An AC magnet's pull falls to zero twice a cycle unless part of the flux in its poles is delayed. This piece does that with the current induced in it.

- It lies in one pole of a laminated core, 36 mm deep.
- Two parallel grooves cross the pole, 7.5 mm between centres, 1.6 wide and 2 deep. At the foot, over 1 mm of height, they are undercut toward each other to 1.85 mm.
- It must stay below the pole's face, which takes a blow at every closing.
- It must hold by itself, without glue, and carry its current whenever the magnet is closed.
- Quantity: 60,000 a year, two for each magnet.

The induced current needs an unbroken, low-resistance loop. I pierce and blank the ring whole from ETP copper sheet, so it has no joint that could heat or crack.

It measures 9 x 40 mm outside, with limbs 1.5 mm wide that drop into the 1.6 mm grooves. The opening is 37 mm long, which leaves 0.5 mm at each end of the 36 mm core. The sheet is 1.2 mm thick, so in a 2 mm groove the ring lies 0.8 mm below the pole's face and never takes the blow.

To hold it, a punch presses the limbs down inside the grooves. They go from 1.5 x 1.2 to 1.8 x 1.0 mm and fill the undercut. The section stays at 1.8 mm², so staking doesn't raise the resistance. Soft copper flows into the undercut without cracking. The blanks are tumbled first to take off the burrs.

The part in CadQuery (millimetres):

```python
"""Shading ring."""

import cadquery as cq

SIDES = (1, -1)
STACK = 36
RING = (9, 40)
RING_WEB = 1.5
RING_T = 1.2
RING_STAKED = (1.8, 1)
RING_STAKED_X = (RING[0] - RING_STAKED[0]) / 2


def grown(size, by):
    return (size[0] + 2 * by, size[1] + 2 * by)


staked = True

opening = (
    cq.Workplane("XY")
    .rect(*grown(RING, -RING_WEB))
    .extrude(RING_T)
    .edges("|Z")
    .fillet(0.5)
)
ring = (
    cq.Workplane("XY")
    .rect(*RING)
    .extrude(RING_T)
    .edges("|Z")
    .fillet(RING_WEB)
    .cut(opening)
)

if staked:
    recess = (
        cq.Workplane("XY", origin=(0, 0, RING_STAKED[1]))
        .rect(RING[0], STACK)
        .extrude(RING_T - RING_STAKED[1])
    )
    legs = (
        cq.Workplane("XY")
        .pushPoints([(s * RING_STAKED_X, 0) for s in SIDES])
        .rect(RING_STAKED[0], STACK)
        .extrude(RING_STAKED[1])
    )
    ring = ring.cut(recess).union(legs)

result = ring
```
